Two ribs, left and right, tie the frame of a small aircraft's body to its shells. Each lies between y 120 and 122 from the centre line; x runs aft and z up from the wing-root chord, in mm.

- **Shells:** bonded to its edges from x 27 to 236. Their insides lie at about z +6.5 and −6 in front, +15.5 and −15 at x 140, and +6 and −3.5 behind.
- **Wing tube's sleeve:** 13 across, through (140, 7), bonded. In a hard pull-up it loads the rib with up to 100 N vertically.
- **Two cross walls:** 2 thick, front faces at x 57 and 131, each with a tab 8 high centred on z 0.
- **A deck:** between z −2 and 0, with a tab 12 long centred at x 44.
- **Leads and hoses:** they cross near x 47, 66 to 124, 155 to 200, and 219.

Damp air passes through. 200 a year.

It is a flat plate with an outline, slots and holes, so it is laser-cut from 2 mm birch plywood: light, easy to bond, and without tooling. Varnish keeps the damp out.

The sleeve's 100 N bears on 13 × 2 mm of wood, 3.8 MPa, which plywood takes. The hole is 13.2 mm, leaving 0.1 all round for glue. Only 1.5 mm of wood is left above it, and 0.9 mm between it and the rear wall's slot, so the rib is fragile there until it is bonded. An upward load hangs on the glue round the sleeve: 100 N on 82 mm², 1.2 MPa, which epoxy holds.

The top and bottom edges follow the shells' insides, with a 0.1 mm glue gap at the rib's outer face. The edges are cut square and the shells slope, so at the inner face the gap opens to as much as 0.4 mm above and 0.9 mm below. Thickened epoxy fills it, and the load spreads along some 200 mm of both. Slots 0.2 mm larger than the tabs locate the walls and the deck, and the frame squares itself while it is bonded.

Four rounded openings pass the leads and hoses. The largest, 58 × 21 mm, sits between the two walls, where the rib is deep and no tab needs the wood.

CAD program (FreeCAD, mm):

```python
"""Mid rib, drawn flat: x runs aft, y is the aircraft's z, and the thickness lies along z."""

import math
import FreeCAD as App
import Part
from FreeCAD import Vector

ROOT_Y, ROOT_CHORD = 292, 308               # joint of body and panel
SECTION = (0.128, 0.182, 0.143, 0.06)       # weights of the upper surface, nose to tail
BELLY = 0.58                                # depth below the chord to height above it
FULL_BELLY, FULL_FROM, FULL_TO = 115, (15, 62), (250, 131)   # the belly is flat-bottomed round the battery and its socket: half its width, and where that sets in and runs out
CHIN = (4, -44)                             # here the belly runs into the round neck
LAND = 1.55                                 # half the trailing edge, which must fill in the mould
BODY_WALL = {1: 4.2, -1: 3.3}
GLUE = 0.1
NECK_X = -60
NECK_R = 17
HUMP = [(-85, NECK_R, 22), (NECK_X, NECK_R, 23), (-40, 21, 26), (-19, 31, 35), (2, 42, 50), (27, 51, 58), (52, 56, 62), (85, 58.5, 64),
        (115, 57.5, 64), (150, 53, 63), (186, 46, 61), (240, 32.5, 55), (282, 21, 46), (320, 10.5, 36), (356, 0, 28)]
PLY = 2
SLOT = 0.2
MID_Y = 120
WALL_X = (57, 131)                          # front faces of the two bay walls
DECK_TAB_X = 44
TAB = 12
WALL_TAB = 8
JOINER_X = 140
JOINER_Z = 7
SLEEVE_D = 13
SIDES = (1, -1)                             # upper and lower


def ease(x, a, b):
    t = min(max((x - a) / (b - a), 0), 1)
    return t * t * (3 - 2 * t)


def faired(rows, x):
    """The row at x on a smooth curve through the rows."""
    k = min(max(sum(r[0] <= x for r in rows) - 1, 0), len(rows) - 2)
    before, a, b, after = rows[max(k - 1, 0)], rows[k], rows[k + 1], rows[min(k + 2, len(rows) - 1)]
    step, t = b[0] - a[0], (x - a[0]) / (b[0] - a[0])
    slope = lambda p, q, i: (q[i] - p[i]) / (q[0] - p[0])
    return [a[i] + (b[i] - a[i]) * t * t * (3 - 2 * t) + step * t * (1 - t) * ((1 - t) * slope(before, b, i) - t * slope(a, after, i)) for i in (1, 2)]


def leading_edge(y):
    """The body's leading edge sweeps forward toward the root."""
    return 10 * (1 - (y / ROOT_Y) ** 4)


def trailing_edge(y):
    """Two hollow curves that meet in the point of the tail."""
    y = math.hypot(y, 4) - 4
    return ROOT_CHORD + 24 * max(1 - y / (ROOT_Y - 4), 0) ** 1.7 + 24 * math.exp(-y / 28)


def aerofoil(t):
    """The square of the upper surface's height, in chords; it is negative ahead of the nose."""
    u = min(max(t, 0), 1)
    return t * ((1 - u) * sum(w * math.comb(3, k) * u ** k * (1 - u) ** (3 - k) for k, w in enumerate(SECTION))) ** 2


def squared(x, y, side=1):
    """The square of the body's height: the wing, the hump or belly that swells from it, and the round neck."""
    wing = lambda y: ROOT_CHORD ** 2 * aerofoil((x - leading_edge(y)) / (trailing_edge(y) - leading_edge(y)))
    fade = lambda y: 1 - math.exp(-((trailing_edge(y) - x) / 30) ** 2)
    high, wide = faired(HUMP, x)
    bell = math.exp(-(y / wide) ** 2)
    if side < 0:
        bell += (math.exp(-abs(y / FULL_BELLY) ** 5) - bell) * ease(x, *FULL_FROM) * ease(x, *FULL_TO)
    blend = wing(y) + max(high ** 2 - wing(0), 0) * bell * fade(y) / max(fade(0), 1e-9)
    return blend + (high ** 2 - y * y - blend) * ease(x, -30, NECK_X) * ease(abs(y), 60, 30)


def depth(x, square, side):
    """The lower skin is the flatter one, but for the round neck and the radius of the leading edge."""
    flat = (1 - ease(x, *CHIN)) * (1 - ease(x, 120, 20) / (1 + max(square, 0) / 25))
    return 1 if side > 0 else (1 - BELLY) * flat - 1


def skin(x, y, side, under=0.0):
    """The point of the foam's upper or lower surface over x, y, or the point that lies so far under it."""
    level = lambda x, y: depth(x, squared(x, y, side), side) ** 2 * squared(x, y, side)
    z, e = side * math.sqrt(max(level(x, y), 0)), 0.01
    normal = Vector(0, 0, side)
    if under and x < trailing_edge(y) - 0.5:
        normal = Vector(level(x - e, y) - level(x + e, y), level(x, y - e) - level(x, y + e), 4 * e * z).normalize()
    return Vector(x, y, z + side * LAND * ease(x, 100, 250)) - normal * under


def lining(x, y, side, gap=0.0):
    """The point of a shell's inside, or the point that lies a glue gap within it."""
    return skin(x, y, side, BODY_WALL[side] + gap)


def headroom(side, *places):
    """Height of a shell's inside, less a glue gap, where it comes nearest to the chord over these places."""
    def over(x, y):
        at = Vector(x, y, 0)
        for _ in range(8):
            p = lining(at.x, at.y, side, GLUE)
            at = at + Vector(x - p.x, y - p.y, 0)
        return p.z
    return side * min(side * over(*place) for place in places)


def curve(points):
    spline = Part.BSplineCurve()
    spline.interpolate(Points=points, Parameters=[float(k) for k in range(len(points))])
    return spline.toShape()


def crowded(count, first=0.0, last=1.0, even=0.0):
    """Stations from first to last that crowd toward the leading edge; even is the share that is evenly spaced."""
    return [first + (last - first) * (even * k / count + (1 - even) * (1 - math.cos(k * math.pi / 2 / count))) for k in range(count + 1)]


def block(x, y, length, width):
    """A rectangular cutter centred on x, y."""
    return Part.makeBox(length, width, PLY, Vector(x - length / 2, y - width / 2, 0))


def slot(x, y, length, width):
    """A round-ended cutter centred on x, y; length is overall."""
    r = width / 2
    a, b = x - length / 2 + r, x + length / 2 - r
    wire = Part.Wire([
        Part.LineSegment(Vector(a, y - r, 0), Vector(b, y - r, 0)).toShape(),
        Part.Arc(Vector(b, y - r, 0), Vector(b + r, y, 0), Vector(b, y + r, 0)).toShape(),
        Part.LineSegment(Vector(b, y + r, 0), Vector(a, y + r, 0)).toShape(),
        Part.Arc(Vector(a, y + r, 0), Vector(a - r, y, 0), Vector(a, y - r, 0)).toShape(),
    ])
    return Part.Face(wire).extrude(Vector(0, 0, PLY))


first, last = 27, 236
top, bottom = ([Vector(x, headroom(side, (x, MID_Y), (x, MID_Y + PLY)), 0) for x in crowded(22, first, last, 0.4)] for side in SIDES)
outline = Part.Wire([
    curve(top),
    Part.LineSegment(top[-1], bottom[-1]).toShape(),
    curve(bottom),
    Part.LineSegment(bottom[0], top[0]).toShape(),
])
rib = Part.Face(outline).extrude(Vector(0, 0, PLY))

cutters = [Part.makeCylinder(SLEEVE_D / 2 + GLUE, PLY, Vector(JOINER_X, JOINER_Z, 0))]
cutters += [block(x + PLY / 2, 0, PLY + SLOT, WALL_TAB + SLOT) for x in WALL_X]
cutters.append(block(DECK_TAB_X, -PLY / 2, TAB + SLOT, PLY + SLOT))
for (x, y), length, width in (((47, 4.6), 13, 4.6), ((95, 0), 58, 21), ((178, 1), 48, 14), ((219, 1.4), 20, 5)):  # cable ways
    cutters.append(slot(x, y, length, width))

result = rib.cut(cutters)
Part.show(result)
```
